Close the top of a carboy's screw cap. The skirt is a PP moulding, open above; take its lower edge as zero.

Its seat is 92 mm across and starts at 47.5 mm. Around the seat the skirt's top slopes down and outward, from 51.3 mm high at the seat's edge to 45 mm at 64 mm radius. It reaches that far only on four ears, 90° apart; between them the skirt narrows to 99 mm across. The joint is permanent, tight and without glue.

Underneath you hold a replaceable silicone gasket: 3.5 mm high, centred on 77 mm, with a flat web 1.2 mm thick from 70 to 83 mm diameter. The neck's rim, 74 to 80 mm across, stands at 61.3 mm when closed, and the gasket is then 2.94 mm high.

Closing pushes the crown up with about 230 N, and the cap is turned at 6.2 N·m. The underside meets water, and ethanol and dilute bleach when it is cleaned, at 0 to 60 °C. Yearly need: 20,000.

With a PP skirt and no glue allowed, the crown is PP and spin-welded. Its foot fills the 92 mm seat over a height of about 3.8 mm. At exactly the seat's size it would leave nothing to melt, so the foot is 0.5 mm larger across than the seat, except for its lowest 1 mm, which centres it. Set on the skirt, the crown stands 2.7 mm high, and sinks to its place as the foot melts. Four gussets, a little over 4 mm wide at the root, rise from the sloping top to the crown; the welding tool drives on them, and must stop with each over an ear.

The gasket's ceiling is at 64.2 mm, which is the rim's height plus 2.94 mm. Above it the top is 3 mm thick, as is the side wall. The moulding still doesn't cool evenly: the round outer edge thins the corner to 1.9 mm, while the foot is up to 4.7 mm thick and the gussets are over 4 mm, so the foot and the gussets' roots cool last and can sink.

The gasket's web snaps behind a bead 0.8 mm high in the 83 mm bore. The bead is low enough to strip off the mould's core. A 70 mm lip, 2.5 mm deep, keeps the web from folding inward, and ends 0.4 mm above the neck's rim.

The part in CadQuery (millimetres):

```python
"""Cap crown. The cap's top and its gussets, which drive it as it is spin-welded."""

import math

import cadquery as cq

HEIGHT = 414
NECK_TOP = 345
THREAD_HIGH = 47.5
CAP_GAP = 1.8  # what the cap could still go down with its gasket squeezed
CAP_Z = NECK_TOP + CAP_GAP
CAP_H, CAP_WALL = HEIGHT - CAP_Z, 3
CROWN_R = 44.5
CROWN_EDGE = 6
CROWN_FOOT = 46  # the seat's radius
FOOT_MELT, FOOT_LEAD = 0.25, 1  # what the spin weld melts, a side, and the height below it that centres the foot
EAR_R = 64
EAR_HIGH = 45
BAND_HIGH = 52.5
GUSSET_R, GUSSET_W, GUSSET_TOP = 56, 4.4, 63
CROWN_BORE, GASKET_WEB, BEAD = 2 * (CROWN_R - CAP_WALL), 1.2, 0.8  # the gasket's web snaps behind a bead in the crown
LIP_D, LIP_T, LIP_H = 70, 1.6, 2.5  # keeps the web from folding inward, and ends above the neck's rim
DRAFT = 1


def turned(points, rounds=()):
    """A solid of revolution about Z from (radius, height) points; rounds are (point number, radius)."""
    section = cq.Sketch().polygon([*points, points[0]])
    for number, radius in rounds:
        corner = cq.selectors.NearestToPointSelector((*points[number], 0))
        section = section.reset().vertices(corner).fillet(radius)
    return cq.Workplane("XZ").placeSketch(section.reset()).revolve(360, (0, 0), (0, 1))


def band_top():
    """All that lies under the sloping top of the cap's band."""
    return turned([(0, 0), (EAR_R, 0), (EAR_R, EAR_HIGH), (CROWN_R - 2, BAND_HIGH), (0, BAND_HIGH)])


ceiling, lip, bore = CAP_H - CAP_WALL, LIP_D / 2, CROWN_BORE / 2
web = ceiling - GASKET_WEB

slant = (CAP_H - EAR_HIGH) * math.tan(math.radians(DRAFT))
drafted = (
    cq.Workplane("YZ")
    .polyline([
        (-GUSSET_W / 2, EAR_HIGH),
        (GUSSET_W / 2, EAR_HIGH),
        (GUSSET_W / 2 - slant, CAP_H),
        (-GUSSET_W / 2 + slant, CAP_H),
    ])
    .close()
    .extrude(EAR_R)
)
gusset = (
    cq.Workplane("XZ")
    .moveTo(CROWN_R + 1.5, GUSSET_TOP - 1)
    .radiusArc((GUSSET_R - 0.5, BAND_HIGH - 2), -12)
    .lineTo(GUSSET_R, EAR_HIGH + 1.5)
    .lineTo(CROWN_R - 2, BAND_HIGH - 1)
    .lineTo(CROWN_R - 2, GUSSET_TOP + 1)
    .close()
    .extrude(GUSSET_W, both=True)
    .edges(cq.selectors.NearestToPointSelector((GUSSET_R - 0.5, 0, BAND_HIGH - 2)))
    .fillet(1.5)
    .intersect(drafted)
)
gusset = (
    gusset.edges()
    .filter(
        lambda e: abs(e.Center().y) > 1
        and e.Center().x > CROWN_R - 1.5
        and e.Center().z > EAR_HIGH + 1
        and not (e.Center().x < GUSSET_R - 3 and e.Center().z < BAND_HIGH - 2)
    )
    .fillet(1.2)
    .cut(band_top())
)

crown = (
    turned([(0, THREAD_HIGH), (CROWN_FOOT, THREAD_HIGH), (CROWN_FOOT + 0.04, THREAD_HIGH + FOOT_LEAD), (CROWN_FOOT + 0.04 + FOOT_MELT, THREAD_HIGH + FOOT_LEAD),
            (CROWN_FOOT + 0.2 + FOOT_MELT, BAND_HIGH), (0, BAND_HIGH)])
    .intersect(band_top())
    .union(turned([(0, THREAD_HIGH), (CROWN_R + 0.3, THREAD_HIGH), (CROWN_R, CAP_H), (0, CAP_H)], [(2, CROWN_EDGE)]))
)
for angle in (0, 90, 180, 270):
    crown = crown.union(gusset.rotate((0, 0, 0), (0, 0, 1), angle))

# Bead and lip keep the gasket
crown = crown.cut(
    turned(
        [(0, THREAD_HIGH), (bore + 1.5, THREAD_HIGH), (bore + 0.2, THREAD_HIGH + 3), (bore, web - 3 * BEAD), (bore - BEAD, web - BEAD), (bore - BEAD, web - BEAD / 2), (bore, web),
         (bore, ceiling), (lip, ceiling), (lip - 0.1, ceiling - LIP_H), (lip - LIP_T + 0.1, ceiling - LIP_H), (lip - LIP_T, ceiling), (0, ceiling)],
        [(2, 1.5), (7, 0.3), (9, 0.5), (11, 0.8)],
    )
)

result = crown
```
